A servo motor hangs from a machine's tool holder by this part, which also supports the tool spindle's front bearing. Stations run forward from the motor's flange face. The flange is 55 mm square, with a 40 x 2.5 mm pilot and four M5 x 16 screws on a 63 mm circle, coming through 9 mm of flange. The holder's bore tapers from 25.8 mm at 16 to 24.25 mm at 60. Four guide pins with M4 studs, 6 mm long, stand on a 35.5 mm circle in line with the sides' middles. The bearing, 21 mm across, lies from 57 to 62, with a spring 1.4 mm high ahead of it. An 18 mm hub turns behind it, and a 17 mm collar ahead of it up to 79.5. Tool screws at 70 and 74, a quarter turn apart, need a key from outside. The motor's weight bends the part by 2.3 N m; 600 are made yearly.

Bending is mild: 2.3 N m on the 25.77/21.4 mm tube, with a section modulus of 881 mm³, gives 2.6 MPa. Aluminium is enough, so I turn 6061 square bar, mill the plate and windows, and polish it.

The tube tapers from 26 mm at the plate to 23.5 mm at the tip, which leaves about 0.03 mm in the holder. The 40.07 mm register and the 21.01 mm bearing seat are bored in one chucking, because their alignment sets the spindle's. Between them the bore opens to 21.4 mm, so the bearing slides in freely. A step to 19 mm at 63.4 backs the spring.

The plate is 9.5 mm thick: the M5 screws get 7 mm of thread, and 6.5 mm remains for the pins above the 3 mm register.

Four windows, 7.5 x 10 mm, start at 67, clear of holder and bearing; turning the spindle by a quarter turn at most lines both screws up. The tip also has shallow flats and four nicks in its rim.

CAD program (FreeCAD, mm):

```python
"""Nose."""

import math
import FreeCAD as App
import Part
from FreeCAD import Vector

FRAME = 55
FLANGE_R = 4
MOUNT_PCD = 63
PILOT_D = 40
LEAD_IN, SEAL_LEAD_IN, EDGE = 0.5, 0.8, 0.3
PLATE_T, NOSE_TIP, NOSE_ROOT_D, NOSE_TIP_D = 9.5, 80.5, 26, 23.5
NOSE_BORE, NOSE_RECESS = 19, 3
REGISTER_D = PILOT_D + 0.07  # the play is in the nose, since the pilot is a standard face
WINDOWS = 4  # each in line with a guide pin
WINDOW_W, WINDOW_FROM, WINDOW_TO, WINDOW_R, TIP_FLAT = 7.5, 67, 77, 1.3, 11.3
NICK_W, NICK_DEPTH = 2.6, 1.2  # in the tip's rim, midway between the windows
PIN_PCD = 35.5
PIN_THREAD = 4
NOSE_BEARING = (12, 21, 5, 14.9)
NOSE_SEAT = 57
NOSE_SPRING, NOSE_RELIEF_D = (17.8, 20.6, 0.2, 2.8, 1.4), 21.4
HEAD_FROM = NOSE_SEAT + NOSE_BEARING[2]
ORIGIN, AXIS = Vector(0, 0, 0), Vector(0, 0, 1)


def polar(r, angle):
    return r * math.cos(math.radians(angle)), r * math.sin(math.radians(angle))


def corners(x, y):
    return [(x, y), (-x, y), (-x, -y), (x, -y)]


MOUNTS = corners(*polar(MOUNT_PCD / 2, 45))
WINDOW_ANGLES = [k * 360 / WINDOWS for k in range(WINDOWS)]
NICK_ANGLES = [a + 180 / WINDOWS for a in WINDOW_ANGLES]
PINS = [polar(PIN_PCD / 2, a) for a in WINDOW_ANGLES]


def chamfered(outline):
    """A turned outline as (diameter, z), with its chamfers worked in."""
    points = []
    for k, (d, z, *size) in enumerate(outline):
        if not size:
            points.append((d, z))
            continue
        for other in (outline[k - 1], outline[(k + 1) % len(outline)]):
            share = size[0] / math.hypot((other[0] - d) / 2, other[1] - z)
            points.append((d + (other[0] - d) * share, z + (other[1] - z) * share))
    return points


def half_section(outline):
    points = [Vector(d / 2, 0, z) for d, z in chamfered(outline)]
    return Part.Face(Part.makePolygon(points + points[:1]))


NOSE_TUBE = [(0, NOSE_TIP), (NOSE_TIP_D, NOSE_TIP, LEAD_IN), (NOSE_ROOT_D, PLATE_T), (0, PLATE_T)]
NOSE_FLOOR, NOSE_SEAT_D = HEAD_FROM + NOSE_SPRING[4], NOSE_BEARING[1] + 0.01
NOSE_MOUTH = [(NOSE_TIP_D, NOSE_TIP), (NOSE_BORE, NOSE_TIP, EDGE), (NOSE_BORE, NOSE_FLOOR)]
NOSE_REGISTER = [(FRAME, 0), (REGISTER_D, 0, LEAD_IN), (REGISTER_D, NOSE_RECESS), (NOSE_RELIEF_D, NOSE_RECESS, SEAL_LEAD_IN), (NOSE_RELIEF_D, NOSE_SEAT - 2),
                 (NOSE_SEAT_D, NOSE_SEAT - 1), (NOSE_SEAT_D, NOSE_FLOOR), (NOSE_BORE, NOSE_FLOOR)]


def window_outline(x):
    """Round at the rear, square at the front."""
    w, r = WINDOW_W / 2, WINDOW_R
    rear, front = WINDOW_FROM + w, WINDOW_TO
    bend = r * (1 - math.sqrt(0.5))  # from the corner's sides to the middle of its arc

    def at(y, z):
        return Vector(x, y, z)

    edges = [
        Part.Arc(at(-w, rear), at(0, WINDOW_FROM), at(w, rear)),
        Part.LineSegment(at(w, rear), at(w, front - r)),
        Part.Arc(at(w, front - r), at(w - bend, front - bend), at(w - r, front)),
        Part.LineSegment(at(w - r, front), at(r - w, front)),
        Part.Arc(at(r - w, front), at(bend - w, front - bend), at(-w, front - r)),
        Part.LineSegment(at(-w, front - r), at(-w, rear)),
    ]
    return Part.Face(Part.Wire([e.toShape() for e in edges]))


plate = Part.makeBox(FRAME, FRAME, PLATE_T, Vector(-FRAME / 2, -FRAME / 2, 0))
plate = plate.makeFillet(FLANGE_R, [e for e in plate.Edges if e.BoundBox.ZLength > PLATE_T / 2])
tube = half_section(NOSE_TUBE).revolve(ORIGIN, AXIS, 360)
nose = plate.fuse(tube).removeSplitter()

bore = chamfered(NOSE_REGISTER)[1:] + chamfered(NOSE_MOUTH)[-2:0:-1]
nose = nose.cut(half_section([(0, 0), *bore, (0, NOSE_TIP)]).revolve(ORIGIN, AXIS, 360))

for x, y in MOUNTS:
    nose = nose.cut(Part.makeCylinder(5 / 2, PLATE_T + 2, Vector(x, y, -1)))
for x, y in PINS:
    nose = nose.cut(Part.makeCylinder(PIN_THREAD / 2, PLATE_T + 2, Vector(x, y, -1)))

window = window_outline(NOSE_BORE / 2 - 1).extrude(Vector(NOSE_ROOT_D / 2, 0, 0))
flat_l = NOSE_TIP - WINDOW_TO + WINDOW_W / 2
flat = Part.makeBox(1, WINDOW_W, 2 * flat_l, Vector(TIP_FLAT, -WINDOW_W / 2, NOSE_TIP - flat_l))
for angle in WINDOW_ANGLES:
    nose = nose.cut(window.rotated(ORIGIN, AXIS, angle))
    nose = nose.cut(flat.rotated(ORIGIN, AXIS, angle))

nick = Part.makeBox(NOSE_TIP_D / 2, NICK_W, NICK_DEPTH, Vector(NOSE_TIP_D / 4, -NICK_W / 2, NOSE_TIP - NICK_DEPTH))
for angle in NICK_ANGLES:
    nose = nose.cut(nick.rotated(ORIGIN, AXIS, angle))

result = nose.removeSplitter()
Part.show(result)
```
